The swivel of a pool cleaner runs on sixteen acetal balls of 3 mm, evenly spaced on a 37.8 mm circle between two flat races. They must stay spaced in use, and stay together as one unit when the bearing is put in by hand.

Design one half of the holder. Two identical pieces, face to face on the plane of the ball centres, make the whole, so we need 60,000 a year.

The races are 3 mm apart and must not be touched. Outside, the room ends at 43.2 mm diameter; inside, a turning tail is 29 mm across. The balls carry 20 N between them; the holder only pushes them along, at a few turns a minute. It runs in chlorinated water with some fine grit. The unit is never opened again.

Each half is a flat ring 1.1 mm thick, so the pair is 2.2 mm and, when centred, lies 0.4 mm off each race. If it sags, the pockets catch on the balls after 0.35 mm. It is 42.4 mm outside and 33.2 mm inside, clear of both walls when centred. Flat races do not centre it, so it can drift 0.4 mm and rub lightly on the outer wall, which keeps it 1.7 mm off the tail.

The sixteen pockets taper from 3.3 mm at the joint face to 2.7 mm outside. The ball rolls freely at its middle but cannot pass the narrow end, so two halves trap it.

Between pockets remain about 4 mm. There stand four pegs of 1.7 mm and, mirrored, four holes of 2.0 mm. When one half is turned over, its pegs meet the other's holes, so one mould makes both. The pegs are moulded long and heat-staked into countersinks 2.8 mm wide, which keeps the heads flush and off the races.

Acetal stakes cleanly. On balls of acetal too it wears faster than on steel or another plastic, but the holder only pushes them along, slowly and with hardly any load, so it will do. The ring comes from an open-and-shut mould.

CAD program (build123d, mm):

```python
"""Cage ring. With its pegs heat-staked flush."""

from build123d import *

BALL_D, BALLS, BALL_CIRCLE_R = 3, 16, 18.9
CAGE_T, CAGE_W = 1.1, 4.6
PEGS, PEG_D, PEG_HOLE_D, PEG_HEAD_D, PEG_HEAD_H = 4, 1.7, 2, 2.8, 0.5


def outline(points, radii=()):
    """A polygon with rounded corners; the radii go with the points, 0 for a sharp corner."""
    anticlockwise = sum(a[0] * b[1] - b[0] * a[1] for a, b in zip(points, [*points[1:], points[0]])) > 0
    with BuildSketch(mode=Mode.PRIVATE) as sketch:
        Polygon(*(points if anticlockwise else reversed(points)), align=None)
        for point, radius in zip(points, radii):
            if radius:
                fillet(sketch.vertices().sort_by_distance((*point, 0))[0], radius)
    return sketch.sketch


def turned(points, radii=(), seam=0):
    """A section of (radius, z) revolved about Z; its seam is laid at an angle that is clear of other features."""
    with BuildPart(mode=Mode.PRIVATE) as ring:
        with BuildSketch(Plane.XZ.rotated((0, 0, seam))):
            add(outline(points, radii))
        revolve(axis=Axis.Z)
    return ring.part


def peg_places(side):
    """Between the balls: the pegs on one side of each quarter, the holes on the other."""
    return PolarLocations(BALL_CIRCLE_R, PEGS, side * 180 / BALLS)


def countersink():
    """Stands on z = 0 and widens upward."""
    return Solid.make_cone(PEG_HOLE_D / 2, PEG_HEAD_D / 2, PEG_HEAD_H)


def staked_peg():
    neck = CAGE_T - PEG_HEAD_H
    return turned([(0, 0), (PEG_D / 2, 0), (PEG_D / 2, neck), (PEG_HOLE_D / 2, neck), (PEG_HEAD_D / 2, CAGE_T), (0, CAGE_T)])


peg = staked_peg()

with BuildPart() as cage:
    with BuildSketch():
        Circle(BALL_CIRCLE_R + CAGE_W / 2)
        Circle(BALL_CIRCLE_R - CAGE_W / 2, mode=Mode.SUBTRACT)
        with peg_places(-1):
            Circle(PEG_HOLE_D / 2, mode=Mode.SUBTRACT)
    extrude(amount=-CAGE_T)
    with PolarLocations(BALL_CIRCLE_R, BALLS):  # pockets
        Cone(BALL_D / 2 - 0.15, BALL_D / 2 + 0.15, CAGE_T, align=(Align.CENTER, Align.CENTER, Align.MAX), mode=Mode.SUBTRACT)
    with peg_places(-1):
        add(Pos(0, 0, PEG_HEAD_H - CAGE_T) * Rot(180, 0, 0) * countersink(), mode=Mode.SUBTRACT)
    with peg_places(1):
        add(peg)

result = cage.part
```
